Two ball bearings sit side by side on the end of a ball screw, against a collar. Something has to clamp their inner rings there and stay tight.

- Thread on the screw: M6 × 0.75, ending 5.2 mm behind the rear bearing's face.
- Inner ring: 6 mm bore, 10.2 outside; the rest of the bearing's face must not be touched.
- Behind the bearing there is a stationary ring of 16 mm bore, and a coupling hub starts 5.5 mm from the bearing's face.
- Thrust from the screw: 130 N in either direction, at up to 4,200 rpm.
- Tightened to 1.5 N m with an ordinary spanner, from the rear or side, before the stationary ring and the hub are fitted.
- 3,000 a year.

At 1.5 N m an M6 thread clamps with roughly 1.5 / (0.2 × 0.006) = 1,250 N, almost ten times the thrust. Nothing in the nut itself locks it, so it goes on with thread lock, which keeps it from working loose as the screw reverses. Free-cutting steel carries that easily and can be threaded in the same chucking as the bearing face, which keeps that face square to the thread. The nut is blackened.

A 9.5 mm nose, 0.5 long, touches only the inner ring. Behind it the nut is 12 mm in diameter, 2 mm clear of the stationary ring all round. It is 5 mm long, which uses nearly all the thread and leaves 0.5 to the hub.

Two flats, 10 across, cover the rear 2.2 mm. A standard 10 mm spanner fits them, and the front part stays round and stiff under the load. Both outer edges have 0.3 chamfers.

The model, in CadQuery:

```python
"""Lock nut."""

import cadquery as cq

LEAD_IN = 0.3  # chamfer on the two outer edges
BEARING_BORE = 6
LOCK_NUT_D, LOCK_NUT_L, LOCK_NUT_NOSE = 12, 5, 0.5
LOCK_NUT_AF, LOCK_NUT_FLAT_L = 10, 2.2
COLLAR_D = 9.5

nut = (
    cq.Workplane("XY", origin=(0, 0, LOCK_NUT_NOSE))
    .circle(LOCK_NUT_D / 2)
    .extrude(LOCK_NUT_L - LOCK_NUT_NOSE)
    .edges("%CIRCLE")
    .chamfer(LEAD_IN)
    .faces("<Z")
    .workplane()
    .circle(COLLAR_D / 2)
    .extrude(LOCK_NUT_NOSE)
    .faces("<Z")
    .workplane()
    .hole(BEARING_BORE)
)

flats = (
    cq.Workplane("XY", origin=(0, 0, LOCK_NUT_L))
    .pushPoints([(-LOCK_NUT_AF, 0), (LOCK_NUT_AF, 0)])
    .rect(LOCK_NUT_AF, LOCK_NUT_D)
    .extrude(-LOCK_NUT_FLAT_L)
)

result = nut.cut(flats)
```
